This part brings resin, hardener, solvent and purge air together at the inlet of a static mixer on a robot arm, at up to 40 bar. From the mixer's top face and axis as origin, the mixer screws in from below with an M14 x 1.5 thread and a 15 x 2 mm O-ring; a cartridge valve with the same thread seats at z = 64, and its 12 mm nose, 47 mm long, has grooves at z = 23 and 47 for the adhesive's two parts and at z = 35 for solvent, while air enters below the nose. A post's face stands at x = -31 with M6 screws at y = -8, z = 10 and 50, the two adhesive hoses come from -y with M14 x 1.5 fittings, the flushing lines from +y with M5 non-return fittings, which keep adhesive out of them, the solvent line must be bled, and 200 are needed a year.

The cartridge sets the levels, so the block is built round its bore: 12 mm wide, straight through from valve to mixer. It is milled from 6061, 47 x 36 x 64 mm, and drilled from six sides.

The adhesive's ports enter at z = 23 and 47 through 4.5 mm holes. Their M14 threads are 24 mm apart, which leaves 10 mm of metal between them. Their 12.5 mm core holes, 13 mm deep, end 1 mm from the bore and must be milled flat: a drill's point, 3.8 mm long, would break into the bore beside the grooves, where the nose has to seal. Solvent enters at z = 35 and air at z = 15, each through a 2.5 mm hole. Air thus arrives below the nose, which ends at z = 17, and can always reach the mixer. An M5 port in the front, also at z = 35, bleeds the solvent line.

Under the block a recess, 19 mm wide and 1.5 mm deep, squeezes the 2 mm O-ring by a quarter. Pressure on the nose pushes the cartridge up with 4 x 113 = 450 N, which its thread, 10 mm deep, takes.

CAD program (CadQuery, mm):

```python
"""Valve block. The brief's origin, on the mixer's axis and top face, lies at (46, 8, 140) here; the axes run the same way."""

import cadquery as cq

PITCH = {3: 0.5, 4: 0.7, 5: 0.8, 6: 1, 8: 1.25, 10: 1.5, 12: 1.75, 14: 1.5, 16: 2, 18: 1.5}  # M14 and M18 are fine threads
PORT = 14
VALVE_SCREWS = [(0, 150), (0, 190)]
VALVE_X = (15, 62)
VALVE_Y = (-12, 24)
VALVE_Z = (140, 204)
MIXER_AT = (46, 8)
VALVE_PORTS, VALVE_INLETS = [(MIXER_AT[0], z) for z in (175, 155)], [(MIXER_AT[0], z) for z in (163, 187)]
CARTRIDGE = (12, 47)
MIXER_SEAL = (15, 2)
BLEED_PORT = (MIXER_AT[1], VALVE_PORTS[0][1])


def drilled(body, face, spots, d, depth):
    return body.copyWorkplane(face).pushPoints(spots).hole(d, depth)


def tapped(body, face, spots, m, depth):
    """A blind thread, with its core hole two pitches deeper."""
    core = round(m - PITCH[m], 1)
    return body.copyWorkplane(face).pushPoints(spots).cboreHole(core, m, depth, depth + 2 * PITCH[m])


(x0, x1), (y0, y1), (low, high), (seal, cord) = VALVE_X, VALVE_Y, VALVE_Z, MIXER_SEAL
top = cq.Workplane("XY", origin=(*MIXER_AT, high))
bottom = cq.Workplane("YX", origin=(*MIXER_AT, low))
front = cq.Workplane("XZ", origin=(0, y0, 0))
back = cq.Workplane("ZX", origin=(0, y1, 0))
left = cq.Workplane("ZY", origin=(x0, 0, 0))
right = cq.Workplane("YZ", origin=(x1, 0, 0))
axis = [(0, 0)]
purges = [(z, x) for x, z in VALVE_PORTS]  # the back plane's first axis is Z

valve = cq.Workplane("XY", origin=(x0, y0, low)).box(x1 - x0, y1 - y0, high - low, centered=False)
valve = tapped(valve, left, [(z, y) for y, z in VALVE_SCREWS], 6, 13)
valve = tapped(valve, top, axis, PORT, 10)
valve = tapped(valve, bottom, axis, PORT, 10)
valve = tapped(valve, front, VALVE_INLETS, PORT, 10)
valve = drilled(valve, top, axis, CARTRIDGE[0], high - low)
valve = drilled(valve, bottom, axis, seal + 2 * cord, 0.75 * cord)
valve = drilled(valve, front, VALVE_INLETS, 4.5, MIXER_AT[1] - y0)
valve = tapped(valve, back, purges, 5, 6)
valve = drilled(valve, back, purges, 2.5, y1 - MIXER_AT[1])
valve = tapped(valve, right, [BLEED_PORT], 5, 6)
valve = drilled(valve, right, [BLEED_PORT], 2.5, x1 - MIXER_AT[0])

result = valve
```
